A spring-applied brake presses its disc against a fixed plate on a cast-iron boss. Design that plate.

The boss face is about 90 across, with a 36 mm recess in its middle and a 5 mm groove running down from it. M4 threads lie on a 72 circle. Four, at 56° and every 90°, take the screws that hold the magnet. Their hollow spacers, 9 across flats, bear on your plate. Two more, at 11° and 191°, are free for you, since the plate must stay put when the magnet's screws are slackened for towing.

The lining rubs between 42 and 60 across with 442 N. An emergency stop leaves about 270 J in the plate. A splined hub, 30 across, turns through the middle. A rubber band grips the outside at 84. There is room for up to 4.5 mm of thickness. 1,000 a year, in damp air.

All this plate needs is flatness and some mass for heat, since the boss backs it under all of the lining but the groove. I laser-cut it from mild steel and grind both faces. No tool is needed for 1,000 a year.

It is 84 across with a 32 bore, 1 mm clear of the hub all round, and 3.8 thick. That is about 0.14 kg, so one stop of 270 J warms it by some 4 K. The small bore also overlaps the edge of the boss's recess, which helps to keep whatever drains there away from the lining.

Four plain holes of 4.5 pass the magnet's screws. Two more are countersunk for M4 screws, which hold the plate by itself during towing and assembly. Their heads lie below the friction face and start at a radius of 31.4, outside the lining's 30. Phosphating gives the steel some protection against rust.

CAD program (CadQuery, mm):

```python
"""Brake flange. A station is a z along the axle: the friction face, with the countersinks, is at 0, and the face on the boss is at 3.8."""

import math
import cadquery as cq

CLEARANCE = {4: 4.5, 5: 5.5, 6: 6.6, 8: 9}
BRAKE_SCREW = (4, 40)
FLANGE_SCREW = (4, 12)
COUNTERSINK = {4: 9.1, 6: 13.5}  # for ISO 10642
BRAKE_D = 84
BRAKE_CIRCLE = 72
BRAKE_SCREWS = 4
BRAKE_ANGLE = 56
FLANGE_T = 3.8
PLATE_BORE = 32
FLANGE_SCREW_ANGLE = 11


def polar(diameter, angle):
    return diameter / 2 * math.cos(math.radians(angle)), diameter / 2 * math.sin(math.radians(angle))


def circle_of(diameter, count, start=0):
    return [polar(diameter, start + 360 * k / count) for k in range(count)]


BRAKE_HOLES = circle_of(BRAKE_CIRCLE, BRAKE_SCREWS, BRAKE_ANGLE)
FLANGE_HOLES = circle_of(BRAKE_CIRCLE, 2, FLANGE_SCREW_ANGLE)


def station(z, way=1):
    """The plane at a station, facing along the axle (+1) or against it (-1); holes go in behind it."""
    return cq.Workplane(cq.Plane(origin=(0, 0, z), xDir=(1, 0, 0), normal=(0, 0, way)))


flange = (
    station(0)
    .circle(BRAKE_D / 2)
    .circle(PLATE_BORE / 2)
    .pushPoints(BRAKE_HOLES)
    .circle(CLEARANCE[BRAKE_SCREW[0]] / 2)
    .extrude(FLANGE_T)
    .copyWorkplane(station(0, -1))
    .pushPoints([(x, -y) for x, y in FLANGE_HOLES])
    .cskHole(CLEARANCE[FLANGE_SCREW[0]], COUNTERSINK[FLANGE_SCREW[0]], 90)
)

result = flange
```
